- Middle reduction in a toy gear motor. It idles on the 3 mm output axle, which turns the same way at 112 rpm while this gear does about 810.
- Heights are along the axle, from the motor's centre line.
- Driven by: 13-tooth pinion, module 0.5, 20 degrees, shifted outward by 0.3 module, axis 12 mm off, teeth from -3.05 to 3.0.
- Drives: 35-tooth wheel, same module and pressure angle, shifted inward by 0.3 module and its teeth thinned by 0.1 mm, on that same second axis, face from 3.4 to 5.4.
- Below: a housing bearing, 5.5 mm across at its foot and drafted to 5.2 at its tip, ends at -0.2; face teeth of another gear come up to -1.9.
- Above: the output gear's hub starts at 5.5.
- Up to 23 mN m with the motor stalled.
- In assembly this gear is laid in first and the axle is pushed through later.
- 40,000 a year, greased, indoors.

With a 12 mm centre distance and a 13-tooth driver, the wheel gets 35 teeth: 0.5 × (13 + 35) / 2 = 12. Its own pinion has 13 teeth again, so the stage repeats the same 2.69:1.

The wheel lies from -0.6 to 1.6, inside the driver's face width and 1.3 mm clear of the face teeth below. The pinion runs on to 5.4, which covers the driven wheel and leaves 0.1 mm to the output hub. At stall its teeth carry 23 / 3.25 = 7 N on 2 mm of face, about 23 MPa at the root, so moulded acetal will do.

The bore is 3.1 mm, free on the axle. Under the wheel is a recess 5.6 mm across and 0.5 deep that drops over the housing's bearing. It holds the gear within 0.2 mm of centre until the axle arrives. The gate has its own dimple in the same face, off the running surfaces.

The model, in build123d:

```python
"""Second gear."""

import math
from build123d import *

DRAFT = 1
SIDES = (-1, 1)  # right, left
AXLE_D = 3
MODULE, PRESSURE_ANGLE, SHIFT, BACKLASH = 0.5, 20, 0.3, 0.1
PINION_TEETH = 13
WHEEL_TEETH = 35
SECOND_WHEEL = (-0.6, 1.6)
SECOND_NEST = -0.1
THIRD_WHEEL = (3.4, 5.4)
GEAR_PLAY = 0.1
BEARING_D = 5.5
GATE_R, GATE_D, GATE_DEPTH = 5.8, 2.4, 0.5  # a dimple in each gear's web takes the gate's stub


def polar(r, angle):
    return r * math.cos(math.radians(angle)), r * math.sin(math.radians(angle))


def discs(points, d):
    with BuildSketch() as s:
        with Locations(*points):
            Circle(d / 2)
    return s.sketch


def rise(sketch, z0, z1, draft=0, mode=Mode.ADD, plane=Plane.XY):
    """Extrudes the sketch from z0 to z1; it narrows by the draft on its way."""
    with BuildPart(mode=Mode.PRIVATE) as feature:
        extrude(sketch, abs(z1 - z0), dir=(0, 0, 1), taper=draft)
    solids = [s if z1 > z0 else s.mirror(Plane.XY) for s in feature.solids()]
    add([s.moved(plane.offset(z0).location) for s in solids], mode=mode)


def sink(sketch, z0, z1, draft=0, plane=Plane.XY):
    rise(sketch, z0, z1, draft, Mode.SUBTRACT, plane)


ORIGIN = [(0, 0)]


def teeth(count, pinion=False):
    """Involute teeth, one of them on +x. Pinions are shifted outward; wheels are shifted inward and thinned by the backlash."""
    shift, pressure = SHIFT if pinion else -SHIFT, math.radians(PRESSURE_ANGLE)
    pitch = MODULE * count / 2
    base, tip, root = pitch * math.cos(pressure), pitch + MODULE * (shift + 1), pitch - MODULE * (1.25 - shift)
    involute = lambda a: math.tan(a) - a
    thick = MODULE * (math.pi / 2 + 2 * shift * math.tan(pressure)) - (0 if pinion else BACKLASH)
    half = lambda r: math.degrees(thick / 2 / pitch + involute(pressure) - involute(math.acos(min(base / r, 1))))
    start = max(base, root)
    radii = (start, (start + tip) / 2, tip)
    with BuildSketch() as s:
        with BuildLine():
            for k in range(count):
                a, step = 360 * k / count, 360 / count
                for side in SIDES:
                    ThreePointArc(*[polar(r, a + side * half(r)) for r in radii])
                    if root < start:
                        Line(polar(root, a + side * half(root)), polar(start, a + side * half(start)))
                Line(polar(tip, a - half(tip)), polar(tip, a + half(tip)))
                Line(polar(root, a + half(root)), polar(root, a + step - half(root)))
        make_face()
    return s.sketch


def gate_dimple(face, way):
    sink(discs([(GATE_R, 0)], GATE_D), face, face + way * GATE_DEPTH, 5 * DRAFT)


def compound_gear(wheel, end, shaft_d):
    rise(teeth(WHEEL_TEETH), *wheel)
    rise(teeth(PINION_TEETH, True), wheel[1], end)
    sink(discs(ORIGIN, shaft_d + GEAR_PLAY), wheel[0], end)
    gate_dimple(wheel[0], 1)


with BuildPart() as p:
    compound_gear(SECOND_WHEEL, THIRD_WHEEL[1], AXLE_D)
    sink(discs(ORIGIN, BEARING_D + 0.1), SECOND_WHEEL[0], SECOND_NEST)  # nests on the case's bearing until the axle is in

result = p.part
```
